- Job: the outer ring of a drone motor's bell. It holds the magnets and closes their magnetic circuit.
- Heights are from the motor's mounting face.
- Stator: 31 mm across. It needs a 0.2 mm air gap to the magnets.
- Magnets: fourteen, alternately north and south, 1.28 mm thick, about 5.2 mm wide, from 10.5 to 25.5, bonded inside. Their field is about 1 T.
- Balancing putty, up to 1 mm high, goes in under the magnets.
- Cap: a 34.05 mm aluminium spigot, 0.8 mm thick, enters from above, from 24 to 27, with a shoulder at 27. Slots in its lowest 1.5 mm take the magnets' upper ends.
- The arm's upper face is at 0, and the ring must stay clear of it.
- Speed 13,500 rpm; each magnet pulls outward with about 24 N.
- Used outdoors. 4,000 a year.

Magnetism decides the material: the ring must carry flux, so it is mild steel, turned from tube and coated against rust. The bore is masked, as 0.02 mm of paint there would fill the room for glue; once the magnets are in, resin covers the steel left bare between and below them.

Stator, gap and magnets add up to a 34 mm bore, with 0.02 mm left for glue. Half of each magnet's flux turns each way into the wall. With a 1.6 mm wall that is 1.0 × 2.6 / 1.6 = 1.6 T, just below where mild steel saturates. A thinner wall would leak field, and a thicker one only adds turning mass. The outside is therefore 37.2 mm. At full speed the magnets' pull stresses the wall by only about 2 MPa, and its own mass by another 5. The cap's press fit does more: the thin spigot gives way more than the ring, which is left with roughly 50 MPa at its top. Mild steel yields at about 235 MPa, so strength doesn't set the wall.

The ring is 18 mm high, from 9 to 27. It reaches 1.5 mm below the magnets, which gives the putty a wall to stick to, and stays 9 mm above the arm. A 0.3 mm chamfer at the top of the bore leads the cap's spigot in.

The part in FreeCAD (millimetres):

```python
"""Flux ring. z = 0 is its lower edge, 9 mm above the motor's mounting face."""

import FreeCAD as App
import Part
from FreeCAD import Vector

BELL_D = 37.2
RING_H = 18
RING_BORE = 34  # 1.6 of iron behind the magnets carries their flux at under 1.7 T
LEAD_IN = 0.3


def revolved(points):
    """A half section of (radius, z), turned about z."""
    corners = [Vector(x, 0, z) for x, z in points]
    section = Part.Face(Part.makePolygon(corners + corners[:1]))
    return section.revolve(Vector(0, 0, 0), Vector(0, 0, 1), 360)


r, bore, c = BELL_D / 2, RING_BORE / 2, LEAD_IN
ring = revolved([(bore, 0), (r - c, 0), (r, c), (r, RING_H), (bore + c, RING_H), (bore, RING_H - c)])

result = ring
Part.show(result)
```
